- Three of these hold a brake's counterplate at a set distance from its magnet and keep the armature between them from turning.
- Datum: the magnet's pole face. The counterplate's underside must stand 10.5 mm above it. Between lie a 4.3 mm armature and a 6 mm friction disc, and what is left over, 0.2 mm, is the air gap.
- Below the datum: a seat 5 mm across and 4.5 mm deep, with an M3 thread under it.
- An M3 countersunk screw comes down through the counterplate and clamps the stack.
- The armature slides along the spacers in notches 6.8 mm wide, 31 mm from the axis.
- Load: 2.2 N m on the armature, at worst 71 N on one spacer, and another 2.2 N m on the counterplate, 24 N on each of the three. Together that is at worst 95 N on one spacer.
- Dry, with lining dust.
- 60,000 a year.

Only one size here is critical, the 10.5 mm from shoulder to top. An error there goes straight into an air gap of 0.2 mm. So the blank is cold-headed from C10C, which is quick and wastes little steel at 60,000 a year, and the top is then ground to length from the shoulder.

The body is 6.5 mm across and leaves the armature 0.3 mm of play in its notches. A spigot of 4.9 mm, 3.5 mm long, drops into the magnet's seat and takes the side load, so the M3 screw only clamps. It ends 1 mm above the seat's bottom, which makes sure that the shoulder bears and not the spigot.

The bore is 3.2 mm, which leaves the spigot a wall of 0.85 mm. Both ends are bevelled, the lower one to find the seat.

CAD program (build123d, mm):

```python
"""Brake spacer."""

from build123d import *

LEAD = 0.5
FRONT_BEARING = (20, 47, 14)
FRONT_BEARING_Z = 7
RETAINER_Z = FRONT_BEARING_Z + FRONT_BEARING[2]
DECK_Z = RETAINER_Z - 0.2                                          # the deck of the motor's housing, as a station along the shaft
FOOT_H = 3.7
BRAKE_BODY_T = 23
AIR_GAP = 0.2
ARMATURE_T = 4.3
DISC_T = 6
BRAKE_Z = DECK_Z + FOOT_H        # the magnet's back; its three feet stand on the deck
POLE_Z = BRAKE_Z + BRAKE_BODY_T
DISC_Z = POLE_Z + AIR_GAP + ARMATURE_T
PLATE_Z = DISC_Z + DISC_T
SPACER_D = 6.5
SPACER_BORE = 3.2
SPACER_SPIGOT_D = 4.9
SPACER_SPIGOT_L = 3.5


def polygon(*points, on=Plane.XY):
    """A polygon of (x, y) corners; a third number rounds that corner."""
    with BuildSketch(on) as sketch:
        with BuildLine():
            Polyline(*[p[:2] for p in points], close=True)
        make_face()
        for x, y, radius in (p for p in points if len(p) > 2):
            fillet(sketch.vertices().sort_by_distance((x, y, 0))[0], radius)
    return sketch.sketch


def profile(*points):
    """A half section of (radius, z) corners, to be revolved."""
    return polygon(*points, on=Plane.XZ)


def spacer_outline(top):
    """Corners from the spigot's end up to the top; the shoulder at z = 0 stands on the pole face."""
    spigot, r, length = SPACER_SPIGOT_D / 2, SPACER_D / 2, PLATE_Z - POLE_Z
    return [(spigot - 0.3, -SPACER_SPIGOT_L), (spigot, 0.3 - SPACER_SPIGOT_L), (spigot, 0), (r, 0), (r, length - LEAD), (r - LEAD - top + length, top)]


length = PLATE_Z - POLE_Z
with BuildPart() as part:
    revolve(profile((SPACER_BORE / 2, -SPACER_SPIGOT_L), *spacer_outline(length), (SPACER_BORE / 2, length)), Axis.Z)

result = part.part
```
